Background: a mower's cutting head rolls on this pin to follow the ground. The pin belongs to the head's mounting plate and turns in a bush on the lift arms.

Requirements, measured along the pin from the mounting plate's rear face:
- Mounting plate: 0 to 15 mm forward, with a 40.3 mm hole.
- Bronze bush: 0 to 20.5 mm back, bore 40.6 mm before it is pressed in.
- The boss round the bush ends 65.5 mm back. A washer on an M12 bolt retains the pin behind it, with 2 mm of end play.
- Grease comes from an M12 nipple at the front and must reach the middle of the bush.
- Radial load 3.7 kN, the weight of a 380 kg tool; other pieces carry its overhang.
- Motion: 10 degrees each way.

Slow rocking under 3.7 kN is mild. On a 40 mm pin with its grease hole the shear is about 3 MPa, so plain S355 is enough, and it welds into the mounting plate without trouble. The pin is turned from bar to one diameter, 90.5 mm long, with 1 mm chamfers.

It reaches 67.5 mm back, 2 mm past the boss. The retaining washer therefore clamps on the pin's end and leaves the boss free. At the front it stands 8 mm out of the plate, which gives the weld a shoulder.

The rear end is tapped M12, 32 mm deep. From the front a 10.2 mm hole runs 38 mm in. That is the tapping size for the nipple's M12 thread, so one drill serves both. A 4 mm cross hole leaves it 11 mm behind the plate, near the bush's middle. About 20 mm of solid steel separates the two bores.

CAD program (build123d, mm):

```python
"""Float pin. z = 0 is the mounting plate's rear face and z points forward, so here DOWN is toward the rear and AFT is sideways."""

from build123d import *

DOWN = (0, 0, -1)
AFT = (-1, 0, 0)
AXLE_TAP = 32
PIVOT_D = 40
BOSS_L = 63
BUSH_FLANGE = (64, 2.5)
GREASE_HOLE, NIPPLE_TAP, GREASE_OUTLET, GREASE_DEPTH = 10.2, 14, 4, {"pivot": 100, "float": 38}
TOOL_X = 700
FLOAT_X = TOOL_X + BUSH_FLANGE[1]
FLOAT_T = 15
FLOAT_PIN_OUT = FLOAT_T + 8
SLEEVE_PLAY = 2


class Rod(BasePartObject):
    """A cylinder from a to b."""

    def __init__(self, diameter, a, b, edge=0, mode=Mode.ADD):
        run = Vector(b) - Vector(a)
        rod = Solid.make_cylinder(diameter / 2, run.length, Plane(a, z_dir=run))
        super().__init__(rod.chamfer(edge, None, rod.edges().filter_by(GeomType.CIRCLE)) if edge else rod, mode=mode)


class Drill(BasePartObject):
    """Holes under screw seats (see seat)."""

    def __init__(self, diameter, seats, depth, skip=0):
        super().__init__(Compound([at * Pos(0, 0, -skip - depth) * Solid.make_cylinder(diameter / 2, depth) for at in seats]), mode=Mode.SUBTRACT)


def seat(point, way):
    """The place of a screw or a turned piece: its origin at point, its head toward way."""
    return Location(Plane(tuple(point), z_dir=way))


def grease_outlet(end, depth):
    return seat((-PIVOT_D / 2, 0, end - depth + GREASE_OUTLET), AFT)


def grease_way(end, depth):
    """Cuts a nipple's thread into a pin's end, the hole behind it, and a cross hole out to the bush."""
    Drill(12, [Pos(0, 0, end)], NIPPLE_TAP)
    Drill(GREASE_HOLE, [Pos(0, 0, end)], depth)
    Drill(GREASE_OUTLET, [grease_outlet(end, depth)], PIVOT_D / 2)


back = TOOL_X - BOSS_L - SLEEVE_PLAY - FLOAT_X
with BuildPart() as pin:
    Rod(PIVOT_D, (0, 0, back), (0, 0, FLOAT_PIN_OUT), 1)
    Drill(12, [seat((0, 0, back), DOWN)], AXLE_TAP)
    grease_way(FLOAT_PIN_OUT, GREASE_DEPTH["float"])

result = pin.part
```
